Where a garden shear's steel tang enters its wooden handle, a ring must bind the two, however dry the wood becomes. Positions are measured back from the handle's nose.

1. The wooden nose is 22.2 mm across, split by a 4 mm slot, and ends at a 26 mm shoulder 14 mm back.
2. The tang fills the slot. It is 21.7 mm wide and 4.1 mm thick, so its corners lie on a circle of about 22.05 mm. Ahead of 1 mm it widens into the shank.
3. The ring is pressed over the tang first; the wood is then driven into it.
4. A hard squeeze pulls tang and wood apart across the ring with 1.05 kN, in the plane of the tang's width.
5. It must not turn or rattle, outdoors or in a hot shed.
6. Yearly need: 16,000.

Steel has to grip steel here, because the wood will shrink. The bore is therefore 22 mm: the tang's corners, at about 22.05 mm, bite into it, and the wooden nose is squeezed by 0.2 mm.

At 12.5 mm long, the ring rests against the wood's shoulder and stays clear of the shank's flare. The 1.05 kN pull divides between its two sides, about 25 mm² each, so the direct stress is only about 21 MPa. The wooden nose inside helps to keep the ring round, so mild steel S235 should do; a pull test must confirm it.

I turn it from tube: bored, crowned outside and parted off. The wall is 1.6 mm at the ends and 2.25 mm in the middle. Both ends of the bore have a 0.5 mm chamfer, which leads in the tang from one side and the wood from the other. The ring is alike at both ends, so it can't be fitted the wrong way round. Paint keeps off rust.

The model, in CadQuery:

```python
"""Ferrule: z = 0 is the end against the wood's shoulder, 14 mm back from the handle's nose; +z runs toward the nose."""

import cadquery as cq

FERRULE_L = 12.5
FERRULE_D = 26.5
FERRULE_END_D = 25.2
FERRULE_BORE = 22
FERRULE_EDGE = 0.5


def ferrule_section():
    """A crowned ring, alike at both ends."""
    bore, end = FERRULE_BORE / 2, FERRULE_END_D / 2
    return (
        cq.Sketch()
        .segment((end, 0), (bore, 0))
        .segment((bore, FERRULE_L))
        .segment((end, FERRULE_L))
        .arc((end, FERRULE_L), (FERRULE_D / 2, FERRULE_L / 2), (end, 0))
        .assemble()
        .vertices(">X")
        .fillet(FERRULE_EDGE)
        .reset()
        .vertices("<X")
        .chamfer(FERRULE_EDGE)
        .reset()
    )


section = ferrule_section()
result = cq.Workplane("XZ").placeSketch(section).revolve(360, (0, 0, 0), (0, 1, 0))
```
